A level plate joins the two upright sides of a rover's camera head and carries the pan drive. Datum: pan axis, x ahead, y left, underside z = 0.

- Sides: 90 mm apart. M3 screws at x ±42 and 3 mm pins at x ±16, all at z 3.
- Pan gear: face at z -11. Gearmotor above the plate, shaft down, at x -29.7, y 26.8: 14 mm pilot, four M3 on a 22 mm circle. Tooth force up to 167 N.
- Angle sensor below the plate: M3 threads at x ±7.5, y 23.
- An upright plate, 6 mm thick, stands on top, centred on y -18: M3 threads at x -24 and 9, 3 mm pins at x -16 and 1.
- Circuit board on posts with M3 studs at x 23 and 51, y ±39.
- Cables rise on the axis through a rubber grip for a 22 mm hole.
- The hood is crowned: its inside is at about x ±62 at y ±45, and further out toward the middle.
- Yearly: 5.

This plate sets the distance between pinion and gear, so its holes must be true to one another and to the sides. It is milled from 6061-T6.

It measures 108 x 90 mm. The length covers the outer board posts at x 51 and stays about 8 mm inside the hood at the corners. At 6 mm thick, the M3 threads in its edges have 1.5 mm of metal above and below. They are 12 mm deep, to make up for the soft metal.

The pins beside them locate the sides, so the screws only clamp. All pin holes are 2.98 mm for a press fit, 6 mm deep in the edges.

The motor's pilot sits in a 14 mm bore. Its four screws, and the two for the upright plate, are countersunk from below, so no heads stand into the space over the gear. The sensor hangs on screws through 3.4 mm holes. The board posts screw into M3 threads, and the 22 mm centre hole holds the cable grip.

The part in build123d (millimetres):

```python
"""Mid plate."""

import math
from build123d import *

CLEAR = {3: 3.4, 4: 4.5, 5: 5.5, 6: 6.6}  # ISO 273 clearance holes
PITCH = {3: 0.5, 4: 0.7, 5: 0.8, 6: 1, 12: 1.75, 16: 1.5, 20: 1.5, 22: 1.5, 25: 1.5}
SINK = 2.24  # ISO 10642 head, in thread diameters
PRESS = 0.02
LOOM_HOLE = 22
MODULE = 1
GEAR_TEETH = 60
PINION_TEETH = 20
CENTRES = MODULE * (GEAR_TEETH + PINION_TEETH) / 2
GEAR_W = 8
GEAR_BOSS = 5
PLATE_T, PLATE_AT = 6, 11
HEAD_MOTOR_PILOT = 14
HEAD_MOTOR_PCD = 22
READ_R = 23
READ_SCREWS = (-7.5, 7.5)
PAN_MOTOR_ANGLE = 138
YOKE_GAP = 90
YOKE_SCREW_X = (-42, 42)
DOWEL_D = 3
DOWEL_DEPTH = 6
MID_DOWEL_X = (-16, 16)
YOKE_PLATE_L, YOKE_THREAD = 108, 12
TILT_GEAR_Y = -YOKE_GAP / 2 + GEAR_BOSS + GEAR_W
MOTOR_PLATE_SCREWS = (-24, 9)
MOTOR_PLATE_DOWELS = (-16, 1)
HEAD_BOARD_X = 37
HEAD_BOARD_HOLES = [(x, y) for x in (-14, 14) for y in (-39, 39)]


def facing(point, way, x_way=None):
    """A place at point whose z points along way."""
    return Location(Plane(origin=point, x_dir=x_way, z_dir=way))


def circle_of(pcd, start=45, count=4):
    return [(pcd / 2 * math.cos(math.radians(start + k * 360 / count)), pcd / 2 * math.sin(math.radians(start + k * 360 / count))) for k in range(count)]


def wall_places(xs, y, z):
    """Places on a left and a right wall, facing outward."""
    return [facing((x, side * y, z), (0, side, 0), (1, 0, 0)) for side in (1, -1) for x in xs]


def tapped(d, depth):
    """A blind tapped hole at each current location, with the tap drill three pitches deeper."""
    Hole(d / 2, depth)
    Hole((d - PITCH[d]) / 2, depth + 3 * PITCH[d])


def countersunk(d, depth):
    CounterSinkHole(CLEAR[d] / 2, SINK * d / 2, depth, counter_sink_angle=90)


FLIP = Rot(180, 0, 0)
PAN_MOTOR_AT = circle_of(2 * CENTRES, PAN_MOTOR_ANGLE, 1)[0]
PAN_READ_AT = Rot(0, 0, 90) * Pos(READ_R, 0)
MOTOR_PLATE_Y = TILT_GEAR_Y + PLATE_AT + PLATE_T / 2


def drive_seats(motor_at, read_at):
    """The holes for a gearmotor and a readhead in a plate from z = 0 up; the gears lie below it."""
    with Locations(motor_at):
        Hole(HEAD_MOTOR_PILOT / 2)
        with Locations(FLIP), Locations(*circle_of(HEAD_MOTOR_PCD, 0)):
            countersunk(3, 2 * PLATE_T)
    with Locations(read_at), Locations(*[(0, y) for y in READ_SCREWS]):
        Hole(CLEAR[3] / 2)


def cross_plate(length, screws, dowels):
    """A plate between the yoke's sides, tapped and dowelled in its edges."""
    with BuildPart() as plate:
        with BuildSketch():
            RectangleRounded(length, YOKE_GAP, 2)
        extrude(amount=PLATE_T)
        with Locations(*wall_places(screws, YOKE_GAP / 2, PLATE_T / 2)):
            tapped(3, YOKE_THREAD)
        with Locations(*wall_places(dowels, YOKE_GAP / 2, PLATE_T / 2)):
            Hole((DOWEL_D - PRESS) / 2, DOWEL_DEPTH)
    return plate.part


with BuildPart() as plate:
    add(cross_plate(YOKE_PLATE_L, YOKE_SCREW_X, MID_DOWEL_X))
    Hole(LOOM_HOLE / 2)
    drive_seats(Pos(PAN_MOTOR_AT), PAN_READ_AT)
    with Locations(*[facing((x, MOTOR_PLATE_Y, 0), (0, 0, -1)) for x in MOTOR_PLATE_SCREWS]):
        countersunk(3, 2 * PLATE_T)
    with Locations(*[(x, MOTOR_PLATE_Y) for x in MOTOR_PLATE_DOWELS]):
        Hole((DOWEL_D - PRESS) / 2)
    with Locations(*[(HEAD_BOARD_X + x, y) for x, y in HEAD_BOARD_HOLES]):
        Hole(1.5)

result = plate.part
```
